Holds a cylinder's eye on its pivot pin, at the back of a robot's column. Distances run outward from the outer side face of the bearing in the eye.

- Bearing: 50 mm bore, 80 mm outside. Its inner ring stands still and reaches to about 59 mm in diameter; its outer ring swings with the eye.
- Pin: 50 mm across, ends at −0.5 mm, with an M12 thread on its axis.
- Eye: bored 80 mm around the bearing, end face at +11 mm, 150 mm across. It swings through about 26°.
- The cylinder's pull goes through the pin; the cap sees only small sideways pushes.
- Sawdust and washing water.
- 600 needed yearly.

The cap has to press on the inner ring without touching anything that swings. A boss of 58 mm diameter does this: it covers the ring's face and stays clear of the outer ring. Since the pin ends 0.5 mm short, one M12 screw clamps the ring and not the pin.

The boss is 12 mm high, so the flange above it clears the eye's face by 1 mm. At 116 mm across, the flange overlaps the 80 mm bore by 18 mm all round and shields the bearing from chips and direct spray. It isn't a seal.

The screw's head sits in a recess 8 mm deep, on a floor 10 mm thick. The flange is 6 mm thick with a 3 mm bevel on its outer edge. All of it is round, so it is turned from C45 bar, then painted against the washing water.

The part in build123d (millimetres):

```python
"""Pivot cap."""

import math
from build123d import *

HOME = Pos(0, 0, 0)


def outline(points, at=HOME):
    """A sketch through corners (x, y), or (x, y, radius) where the corner is rounded."""
    spots, corners, edges = [Vector(p[0], p[1]) for p in points], [], []
    for k, point in enumerate(points):
        here = spots[k]
        if len(point) < 3 or not point[2]:
            corners.append([here])
            continue
        back, ahead = (spots[k - 1] - here).normalized(), (spots[(k + 1) % len(spots)] - here).normalized()
        half = math.acos(back.dot(ahead)) / 2
        run, crown = point[2] / math.tan(half), point[2] / math.sin(half) - point[2]
        corners.append([here + back * run, here + (back + ahead).normalized() * crown, here + ahead * run])
    for corner, following in zip(corners, corners[1:] + corners[:1]):
        if len(corner) == 3:
            edges.append(Edge.make_three_point_arc(*corner))
        if (following[0] - corner[-1]).length > 1e-6:
            edges.append(Edge.make_line(corner[-1], following[0]))
    return at * Face(Wire(edges))


def turned(profile, at=HOME, mode=Mode.ADD):
    """Revolves a half section (radius, z) about the frame's z."""
    revolve(outline(profile, at * Rot(90, 0, 0)), Axis(at), mode=mode)


PIVOT_CAP = [(6.75, 0), (29, 0), (29, 12), (58, 12), (58, 15), (55, 18), (18, 18), (16, 10), (6.75, 10)]

with BuildPart() as part:
    turned(PIVOT_CAP)

result = part.part
```
